The fixed contact of a vacuum switch stands on this stem, which takes its current and force out through the end plate to the terminal.

Datum: the end plate's inner face.
- Outward: the plate is 2.5 mm thick with a 32.1 mm bore. Behind it the terminal has a 32.1 mm socket whose floor is at 8.5 mm.
- Inward: the contact's seat is at 82.95 mm. The contact has a 12 mm bore and a 33 mm hub. A loose disc, 1.5 mm thick with a 30.1 mm bore, must be trapped behind the hub.
- All joints are brazed in vacuum near 800 °C and must locate themselves.
- Current: 2000 A, at no more than 3.5 A/mm2.
- Force: 3200 N steady, 5700 N on closing.
- Clear room round the shank: 70 mm across.
- Quantity: 20,000 a year.

Current decides the material: oxygen-free copper, which also gives off little gas in vacuum. The shank is 36 mm across, or 1018 mm2, and carries 2.0 A/mm2. The narrowest full section, the 30 mm neck, carries 2.8.

Each change of diameter is a stop for a neighbour. The shank steps down to 32 mm at the plate, so its shoulder rests on the plate's inner face, and the end reaches to 0.05 mm from the socket's floor to leave room for filler. At the other end a 30 mm neck, 1.6 mm long, takes the loose disc between shoulder and hub. An 11.9 mm spigot, 5 mm long, centres the contact.

The closing blow presses on the seat round the spigot: 5700 / 594 = 9.6 MPa, against about 50 for copper softened by brazing. Every surface is round, so the part is turned from both ends of a bar.

CAD program (FreeCAD, mm):

```python
"""Fixed stem. z runs outward from the contact's touching face; the brief's datum, the end plate's inner face, is at z = 96.95 (PLATE_IN)."""

import FreeCAD as App
import Part
from FreeCAD import Vector

INSULATOR_L = 86
FLANGE_T = 1.5
SEAL_H = 10
PLATE_T = 2.5
WASHER_T = 0.1
BRAZE_GAP = 0.1  # on the diameter of every brazed seat
STEM_D = 32
EDGE_BREAK = 0.5
SHANK_D, NECK_D, SPIGOT_D, SPIGOT_L = 36, 30, 12, 5
PAD_SOCKET = 6
CONTACT_T = 10
HUB_L = 4
DISC_T = 1.5
CERAMIC_START = FLANGE_T / 2 + WASHER_T
CERAMIC_END = CERAMIC_START + INSULATOR_L
PLATE_IN = CERAMIC_END + WASHER_T + SEAL_H
PLATE_OUT = PLATE_IN + PLATE_T
SEAT = CONTACT_T + HUB_L
SHOULDER = SEAT + DISC_T + BRAZE_GAP
FIXED_TIP = PLATE_OUT + PAD_SOCKET - BRAZE_GAP / 2
SPIGOT_R = (SPIGOT_D - BRAZE_GAP) / 2
CONTACT_END = [(SPIGOT_R - EDGE_BREAK, SEAT - SPIGOT_L), (SPIGOT_R, SEAT - SPIGOT_L + EDGE_BREAK), (SPIGOT_R, SEAT),
               (NECK_D / 2, SEAT), (NECK_D / 2, SHOULDER), (SHANK_D / 2, SHOULDER)]
FIXED_END = [(STEM_D / 2 - EDGE_BREAK, FIXED_TIP), (STEM_D / 2, FIXED_TIP - EDGE_BREAK),
             (STEM_D / 2, PLATE_IN), (SHANK_D / 2, PLATE_IN)]
terminal = FIXED_END

profile = [(0, SEAT - SPIGOT_L), *CONTACT_END, *reversed(terminal), (0, terminal[0][1])]
points = [Vector(r, 0, z) for r, z in profile]
rod = Part.Face(Part.makePolygon(points + points[:1])).revolve(Vector(0, 0, 0), Vector(0, 0, 1), 360)

result = rod
Part.show(result)
```
